Fingers turn this knob to drive a rotary stage, with up to 0.4 Nm and two turns a second. It also carries a scale ring that must slip on it. Measure along the shaft from the worm's middle; mm.

The shaft's end is 7.97, from a shoulder at 79 to 101. It has a flat 3.3 from the axis, 6 long, centred at 94.5, for an M4 set screw.

The ring has a 14 bore in a web from 84 to 91, and a 29 knurled outside ending at 91. It has to be held between a shoulder of the knob and, on the other side, a wave washer 1.5 high, a 1 thick shim and a DIN 471 14x1 circlip.

The bench lies 24 below the axis. Oily hands; 300 a year.

Working back from the ring's web, the stack of 1.5, 1 and 1 mm puts the circlip at 80.5. Its groove is 13.4 mm in diameter and 1.1 mm wide. The hub is 13.95 mm, a running fit in the ring, and a 22 mm shoulder at 91 takes the other side.

That shoulder continues as a neck to 98.5, with the M4 thread near its middle at 94.5. The set screw stays reachable between ring and grip.

The grip is 29 mm, like the ring, 10 mm long and straight-knurled. At 0.4 Nm the fingers push with 28 N at its rim, and it clears the bench by 9.5 mm.

The 8 mm bore is blind and ends at 102.5, 1.5 mm beyond the shaft, so the knob seats on the shaft's shoulder. All of it is turned, knurled and reamed from free-cutting steel bar, cross-tapped and blackened.

CAD program (CadQuery, mm):

```python
"""Knob. z counts from the middle of the worm."""

import cadquery as cq

EDGE = 0.5  # chamfer on turned edges
TICK_DEPTH = 0.15
THREAD_END = 79
STUB_D = 8
SET_SCREW_X = 94.5
SET_SCREW_D = 4
GRIP_D, KNURL_LINES = 29, 150  # straight knurl, 0.6 pitch
CLIP_X = 80.5
CLIP_GROOVE_D = 13.4
CLIP_GROOVE_W = 1.1
RING_END = 91
RING_BORE = 14
KNOB_BORE_END = 102.5
KNOB_HUB_D, KNOB_NECK_D, KNOB_HEAD, KNOB_FACE, KNOB_BEVEL = RING_BORE - 0.05, 22, 98.5, 108.5, 1.5
KNOB = [(KNOB_HUB_D - 2 * EDGE, THREAD_END), (KNOB_HUB_D, THREAD_END + EDGE), (KNOB_HUB_D, RING_END),
        (KNOB_NECK_D, RING_END), (KNOB_NECK_D, KNOB_HEAD), (GRIP_D - 2 * KNOB_BEVEL, KNOB_HEAD),
        (GRIP_D, KNOB_HEAD + KNOB_BEVEL), (GRIP_D, KNOB_FACE - KNOB_BEVEL), (GRIP_D - 2 * KNOB_BEVEL, KNOB_FACE)]


def half_section(outline):
    """The face between the z axis and an outline of (diameter, z)."""
    points = [(0, outline[0][1]), *[(d / 2, z) for d, z in outline], (0, outline[-1][1])]
    return cq.Workplane("XZ").polyline(points).close()


def knurl(start, end):
    """The grooves of a grip."""
    root, wide = GRIP_D / 2 - TICK_DEPTH, 2 * TICK_DEPTH
    vee = cq.Workplane("XY").polyline([(0, 0), (wide, -wide), (wide, wide)]).close().extrude(end - start).val()
    return (
        cq.Workplane("XY", origin=(0, 0, start))
        .polarArray(root, 0, 360, KNURL_LINES)
        .eachpoint(lambda loc: vee.moved(loc), True)
    )


bore = cq.Workplane("XY").circle(STUB_D / 2).extrude(KNOB_BORE_END)
clip_groove = (
    cq.Workplane("XY", origin=(0, 0, CLIP_X))
    .circle(RING_BORE / 2)
    .circle(CLIP_GROOVE_D / 2)
    .extrude(CLIP_GROOVE_W)
)
# set screw's thread
set_screw = cq.Workplane("YZ").center(0, SET_SCREW_X).circle(SET_SCREW_D / 2).extrude(KNOB_NECK_D)

knob = (
    half_section(KNOB)
    .revolve(360, (0, 0, 0), (0, 1, 0))
    .cut(knurl(KNOB_HEAD, KNOB_FACE))
    .cut(bore)
    .cut(clip_groove)
    .cut(set_screw)
)

result = knob
```
